Front and rear, a cross-piece joins the left and right legs of a drone's landing gear and carries the camera gimbal. That makes 400 a year. Datum is the centreline and the floor.

The legs bolt to its inner face with M3 screws at x ±49.5, heights 334 and 274 mm. On landing they try to spread, which gives 115 N of compression at the upper pair and 115 N of tension at the lower.

A battery up to 70 mm wide and 48 mm high slides through lengthwise on a tray whose top is at 280 mm. Two gimbal rails pass at x ±30, height 264.5 mm, in grommets that need 13 mm holes. The gimbal weighs 1.5 kg, shared by both cross-pieces. Nothing may hang below 240 mm, to leave the camera room, or rise above 350 mm.

The loads lie in the plane of the piece, so a flat plate suits: 3 mm phenolic laminate, routed, 108 mm wide and from 253 to 340 mm high.

An opening 87 mm wide, from 276 to 329 mm, passes the battery. Its lower edge lies under the tray's top, so the pack doesn't catch. What remains is a frame with two strips that take the couple. The upper strip is 11 mm high: 115 N / 33 mm² = 3.5 MPa. The lower is 23 mm high, but a 13 mm rail hole leaves 10 mm: 115 / 30 = 3.8 MPa, plus about 5 MPa of bending because the leg screws pull 9.5 mm above its middle. Both are low for this material, even with the gimbal's share added.

A 30 x 8 mm slot between the rail holes takes out weight where the strip has height to spare. Two 5 mm holes sit outside the rails. The outer corners are rounded to 5 mm and the opening's to 4 mm.

The model, in OpenSCAD:

```openscad
// Bracket. Lies flat: its y is the height over the floor.

$fn = 96;

BRACKET_SHEET = 3;
M3_CLEAR = 3.4;
ROD_X = 49.5;
UPPER_ROD_Z = 334;
LOWER_ROD_Z = 274;
ROOT_X = 43.5;
ROOT_TOP = 340;
BRACKET_HALF = 54;
BRACKET_FOOT_HALF = 51;
BRACKET_BOTTOM = 253;
BRACKET_CORNER = 5;
OPENING_BOTTOM = 276;  // a battery up to 70 wide and 48 high slides in on the tray
OPENING_TOP = 329;
OPENING_CORNER = 4;
RAIL_D = 13;  // for the grommets of 60 mm gimbal rails
RAIL_PITCH = 60;
RAIL_Z = 264.5;
EAR_D = 5;
EAR_X = 45.5;
EAR_Z = 259;
BRACKET_SLOT = [30, 8];

module round_corners(r) {
    offset(r = r) offset(delta = -r) children();
}

module slot(size) {
    hull()
        for (side = [-1, 1])
            translate([side * (size[0] - size[1]) / 2, 0])
                circle(d = size[1]);
}

module outline() {
    round_corners(BRACKET_CORNER)
        polygon([
            [BRACKET_FOOT_HALF, BRACKET_BOTTOM],
            [BRACKET_HALF, LOWER_ROD_Z],
            [BRACKET_HALF, ROOT_TOP],
            [-BRACKET_HALF, ROOT_TOP],
            [-BRACKET_HALF, LOWER_ROD_Z],
            [-BRACKET_FOOT_HALF, BRACKET_BOTTOM]
        ]);
}

module bracket() {
    linear_extrude(height = BRACKET_SHEET)
        difference() {
            outline();
            translate([0, (OPENING_TOP + OPENING_BOTTOM) / 2])
                round_corners(OPENING_CORNER)
                    square([2 * ROOT_X, OPENING_TOP - OPENING_BOTTOM], center = true);
            translate([0, RAIL_Z])
                slot(BRACKET_SLOT);
            for (hole = [
                [M3_CLEAR, ROD_X, UPPER_ROD_Z],
                [M3_CLEAR, ROD_X, LOWER_ROD_Z],
                [RAIL_D, RAIL_PITCH / 2, RAIL_Z],
                [EAR_D, EAR_X, EAR_Z]
            ], side = [-1, 1])
                translate([side * hole[1], hole[2]])
                    circle(d = hole[0]);
        }
}

bracket();
```
